The rear wall of a washing robot's sealed box is only 3.04 mm of 5052 aluminium, yet a safety rope pulls straight rearward on an M8 eye in it with 2.4 kN in a fall; this part, 300 a year, carries that load inside the box. With the eye as datum (across, up, in mm), the floor is at -38 and its bend ends at -34, the deck's underside is at 79 and the side walls are at ±128. Two more M8 screws pass at (±90, 0), two switches at (±40, 52) have nuts 25 across flats that must seat on the wall itself, and a vent at (0, 52) needs an M12 x 1.5 thread, for which the wall is too thin.

Taken as a strip from floor to deck, the wall sees 2,400 × 38 × 79 / 117 = 62 N m. If only 60 mm of width works, less the 9 mm hole, the bare wall would reach 780 MPa and fail. A plate of 7.94 mm brings that to 115 MPa, against about 190 MPa at yield.

The plate is 5052, like the wall, so it can be welded to it all round. It is 210 wide and 100 high, from 28 below the eye to 72 above, which leaves room for the weld at floor and deck. Within some 25 mm of the weld its heat softens plate and wall to about 65 MPa at yield. The eye stands 28 mm off, so the soft metal begins only 3 mm below it. The floor takes 2,400 × 79 / 117 = 1,620 N, which 35 mm above the floor makes 57 N m, or 102 MPa in the plate: it yields. Fully yielded, plate and wall together resist 65 × 53 × (7.94² + 3.04²) / 4 = 62 N m there, the eye's hole taking 7 of the 60 mm. Below the plate 10 mm of soft, bare wall carries the same 1,620 N, which makes 16 N m. Fully yielded, 60 mm of its width resists 65 × 60 × 3.04² / 4 = 9 N m at the plate's foot and as much at the floor, 18 N m in all. So plate and wall hold the fall with little to spare and may stay bent: both must be looked at after every fall, and a bent box must not go back on the rope. Two round-ended notches, 44 wide and open at the top, let the switch nuts seat on the wall with 7.5 mm for a spanner. The tongue between them holds the vent, with more than four turns of thread. Corners and notch mouths have 6 mm radii. The outline is laser-cut, and the M12 thread is cut after welding.

The part in CadQuery (millimetres):

```python
"""Rear doubler. Spreads the rope's pull to the floor and the deck, and gives the vent its thread.

The origin is 60 below the eye, with y up and x to the robot's left; z = 0 lies on the wall, and z points into the box.
"""

import cadquery as cq

CLEAR = {3: 3.4, 4: 4.5, 5: 5.5, 6: 6.6, 8: 9}
M12 = (12, 1.5)
SIDES = (1, -1)  # left, right
REAR_Z = 112
SWITCH_X = 40
EYE_Z = 60
VENT_AT = (0, REAR_Z)
DOUBLER_W, DOUBLER_Z, DOUBLER_T, DOUBLER_NOTCH = 210, (32, 132), 7.94, 44  # notched for the switches' nuts
GUARD_SCREWS = [(s * 90, EYE_Z) for s in SIDES]
GUARD_HOLES = [(0, EYE_Z), *GUARD_SCREWS]

foot, top = DOUBLER_Z
result = (
    cq.Workplane("XY")
    .pushPoints([(0, (foot + top) / 2)])
    .rect(DOUBLER_W, top - foot)
    .extrude(DOUBLER_T)
    .pushPoints([(e * SWITCH_X, top) for e in SIDES])
    .slot2D(2 * (top - REAR_Z) + DOUBLER_NOTCH, DOUBLER_NOTCH, 90)
    .cutBlind(DOUBLER_T)
    .edges("|Z and (>Y or <Y)")
    .fillet(6)
)
for d, places in ((M12[0], [VENT_AT]), (CLEAR[8], GUARD_HOLES)):
    holes = cq.Workplane("XY").pushPoints(places).circle(d / 2).extrude(DOUBLER_T)
    result = result.cut(holes)
```
